Design the vacuum housing of a cold-cathode gauge head, 1,500 a year. Heights run from its sealing face, which belongs to a DN40 KF flange (ISO 2861: 55 mm outside, recess 41.2 x 2.5, rim 3, back 15°). Inside are a live ring, 24 mm outside and 6.5 wide, centred at 33.1 with its axis crosswise and needing 1.3 mm clearance; a sprung U-shaped cathode from 3 to 48.5, 14 x 21 mm, with ears 22.4 wide above 44.2; and a 10.5 mm insulating disc at 59.2, needing 1 mm clearance. Outside, a magnet unit with an 18.3 x 30.3 mm opening stands at 11.5, its poles 19 mm apart, under an M18 x 1 nut at 56.3 to 59.8. A feedthrough collar (rim 9.8, pilot 8.96) is welded on at 77.5 and a plug sleeve (12.5 outside, 10.5 bore) at 73.5. It bears 6 bar inside, 200 N sideways at 93, and 80 °C.

The housing must be thin between the poles yet hold 6 bar, so I turn it from 304L bar, which has no casting pores, and mill the flats and chamber. Flats 18 mm across a 30 mm tube key the magnet unit, and their lower ends form its shoulders at 11.5.

The chamber is 15.5 x 27.6 mm with 6.5 mm corners for a long cutter. It clears the ring by 1.39 mm and leaves 1.25 mm of wall at the flats: 0.6 x 24² / (2 x 1.25²) = 111 MPa, under 304L's yield of about 170. Four corner recesses, 0.5 mm deep, catch the cathode's ears, and a 0.5 mm chamfer leads it in.

The neck is bored 13 mm round the insulating disc, then 9 mm for the collar. It ends in a lip only 0.4 mm thick, which melts evenly with the collar's rim. A 2 mm high spigot centres the plug sleeve lower down, so its weld stays clear of the vacuum weld.

CAD program (CadQuery, mm):

```python
"""Body."""

import cadquery as cq
from math import cos, radians, sin, tan

FLANGE_D, FLANGE_RIM, FLANGE_TAPER, TAPER_END_D = 55, 3, 15, 40
RECESS_D, RECESS_DEPTH = 41.2, 2.5  # takes the centring ring
FLANGE_H = FLANGE_RIM + (FLANGE_D - TAPER_END_D) / 2 * tan(radians(FLANGE_TAPER))
FLANGE_EDGE_R, FLANGE_ROOT_R = 0.5, 0.8
EDGE = 0.3
SLIP = 0.04
TUBE_D = 30
FLATS, SHOULDER_Z, TUBE_TOP = 18, 11.5, 51  # seat of the magnet unit
LEAD_W, LEAD_H = 1.2, 2  # the tube's top steers the magnet unit on
THREAD_D = 18
THREAD_TOP = 63.2
RELIEF_D, RELIEF_W = 16.5, 2
NECK_D, NECK_Z, COVE_Z, COVE_R, BODY_H = 15.5, 64, 71, 3, 73.5
CHAMBER_W, CHAMBER_L, CHAMBER_R, ROOF_Z = 15.5, 27.6, 6.5, 48.5
CHAMBER_CHAMFER = 0.5  # leads the cathode in
CATCH_D, CATCH_H, CATCH_DEPTH, CATCH_ANGLE = 10, 4, 0.5, 36  # a recess in each corner takes an ear of the cathode
CATCH_REACH = CHAMBER_R + CATCH_DEPTH - CATCH_D / 2
CATCH_X = CHAMBER_W / 2 - CHAMBER_R + CATCH_REACH * cos(radians(CATCH_ANGLE))
CATCH_Y = CHAMBER_L / 2 - CHAMBER_R + CATCH_REACH * sin(radians(CATCH_ANGLE))
NECK_BORE, THROAT_D, THROAT_Z, DRILL_POINT = 13, 9, 67, 140
SPIGOT_H = 2  # centres the connector sleeve
WELD_T, WELD_Z = 0.4, BODY_H + 4  # thin lip for the vacuum weld, clear of the sleeve's weld
WELD_D = THROAT_D + 2 * WELD_T
SLEEVE_D = 12.5
REGISTER_D = 10.5
PLAY = 0.3
CATHODE_Z = 3
EAR_Z = 41.2
CATCH_Z = CATHODE_Z + EAR_Z - PLAY

spigot = (REGISTER_D - SLIP) / 2
body = (
    cq.Workplane("XZ")
    .polyline([
        (SLEEVE_D / 2, BODY_H), (spigot, BODY_H), (spigot, BODY_H + SPIGOT_H),
        (WELD_D / 2, BODY_H + SPIGOT_H + EDGE), (WELD_D / 2, WELD_Z), (0, WELD_Z),
        (0, RECESS_DEPTH), (RECESS_D / 2, RECESS_DEPTH),
        (RECESS_D / 2, EDGE), (RECESS_D / 2 + EDGE, 0),
        (FLANGE_D / 2 - EDGE, 0), (FLANGE_D / 2, EDGE),
        (FLANGE_D / 2, FLANGE_RIM), (TAPER_END_D / 2, FLANGE_H), (TUBE_D / 2, FLANGE_H),
        (TUBE_D / 2, TUBE_TOP - LEAD_H), (TUBE_D / 2 - LEAD_W, TUBE_TOP), (RELIEF_D / 2, TUBE_TOP),
        (RELIEF_D / 2, TUBE_TOP + RELIEF_W), (THREAD_D / 2, TUBE_TOP + RELIEF_W),
        (THREAD_D / 2, THREAD_TOP), (NECK_D / 2, NECK_Z), (NECK_D / 2, COVE_Z),
    ])
    .radiusArc((SLEEVE_D / 2, BODY_H), COVE_R)
    .close()
    .revolve(360, (0, 0, 0), (0, 1, 0))
)
body = (
    body.edges("%CIRCLE")
    .filter(lambda e: abs(e.Center().z - FLANGE_RIM) < 0.01)
    .fillet(FLANGE_EDGE_R)
)
body = (
    body.edges("%CIRCLE")
    .filter(lambda e: abs(e.Center().z - FLANGE_H) < 0.01 and abs(e.radius() - TUBE_D / 2) < 0.01)
    .fillet(FLANGE_ROOT_R)
)

chamber = (
    cq.Workplane("XY")
    .box(CHAMBER_W, CHAMBER_L, ROOF_Z, centered=(True, True, False))
    .edges("|Z")
    .fillet(CHAMBER_R)
)
chamber_mouth = cq.selectors.BoxSelector(
    (-CHAMBER_W, -CHAMBER_W, RECESS_DEPTH - 0.1),
    (CHAMBER_W, CHAMBER_W, RECESS_DEPTH + 0.1),
    boundingbox=True,
)
body = body.cut(chamber).edges(chamber_mouth).chamfer(CHAMBER_CHAMFER)

catches = (
    cq.Workplane("XY", origin=(0, 0, CATCH_Z))
    .center(CATCH_X, CATCH_Y)
    .circle(CATCH_D / 2)
    .extrude(CATCH_H)
    .mirror("YZ", union=True)
    .mirror("XZ", union=True)
)
body = body.cut(catches)

throat_start = THROAT_Z + (NECK_BORE - THROAT_D) / 2 / tan(radians(DRILL_POINT / 2))
bore = (
    cq.Workplane("XZ")
    .polyline([
        (0, 0), (NECK_BORE / 2, 0), (NECK_BORE / 2, THROAT_Z),
        (THROAT_D / 2, throat_start), (THROAT_D / 2, WELD_Z), (0, WELD_Z),
    ])
    .close()
    .revolve(360, (0, 0, 0), (0, 1, 0))
)
body = body.cut(bore)

flats = (
    cq.Workplane("XY", origin=(0, 0, SHOULDER_Z))
    .pushPoints([(-(FLANGE_D + FLATS) / 4, 0), ((FLANGE_D + FLATS) / 4, 0)])
    .rect((FLANGE_D - FLATS) / 2, TUBE_D)
    .extrude(TUBE_TOP - SHOULDER_Z)
)
body = body.cut(flats)

result = body
```
